Ten guide pulleys lead the diamond wire of a saw from its reels to the cutting web. Design the running surface for their metal hubs.
- The hub's rim is a disc 140 mm in diameter and 6 mm thick, with 0.5 mm chamfers. The wire runs in its middle plane.
- Windows in the hub reach out to a diameter of 118 mm and stay open.
- The 0.25 mm wire's centre runs on a diameter of 150 mm.
- The wire wraps up to half the pulley at 50 N, which makes 100 N across it. It runs both ways at up to 1500 m/min, or 3180 rpm.
- At some of the pulleys it arrives up to 8° out of the pulley's plane.
- Fixed parts begin 25 mm to one side of the wire's plane.
- Coolant spray and fine swarf reach it.
- 600 a year.

A surface for fast diamond wire should be soft enough to spare the diamonds and must stay on its hub at 3180 rpm. I cast polyurethane round the rim with a bonding agent. The mould is split, as the groove would lock in a one-piece mould, and it gives the final shape without turning.

The groove is a V of about 70°. The wire rests on both flanks with its centre at 149.9 mm. Each flank leans 35° from the wire's plane. A wire that arrives at 8° meets one flank about 2.3 mm above its running place and slides down into the groove. It would rub on the groove's edge only from about 10°, so the margin is small. The groove is 4.25 mm deep, so a slack wire has some way to climb before it jumps off.

Under the groove lie 4.75 mm of polyurethane. On both sides the tread reaches down over the rim in cheeks 3 mm thick, to a diameter of 130 mm. They hold it sideways even if the bond lets go, and end 6 mm outside the windows. The whole tread is 12 mm wide.

CAD program (OpenSCAD, mm):

```openscad
// Pulley tread.

$fn = 360;

WIRE_D = 0.25;
GROOVE_PITCH = 1.5;
TURNS = 200;
WEB = GROOVE_PITCH * TURNS;
PULLEY_D = WEB / 2;

// A revolve about z of an outline of [diameter, z].
module turned(outline) {
    rotate_extrude()
        polygon([for (p = outline) [p[0] / 2, p[1]]]);
}

half = [
    [PULLEY_D + 8, 3],
    [PULLEY_D + 8, 6],
    [PULLEY_D - 20, 6],
    [PULLEY_D - 20, 3],
    [PULLEY_D - 11, 3],
    [PULLEY_D - 10, 2.5]
];

turned(concat(
    [[PULLEY_D - 2 * WIRE_D, 0]],
    half,
    [for (i = [len(half) - 1 : -1 : 0]) [half[i][0], -half[i][1]]]
));
```
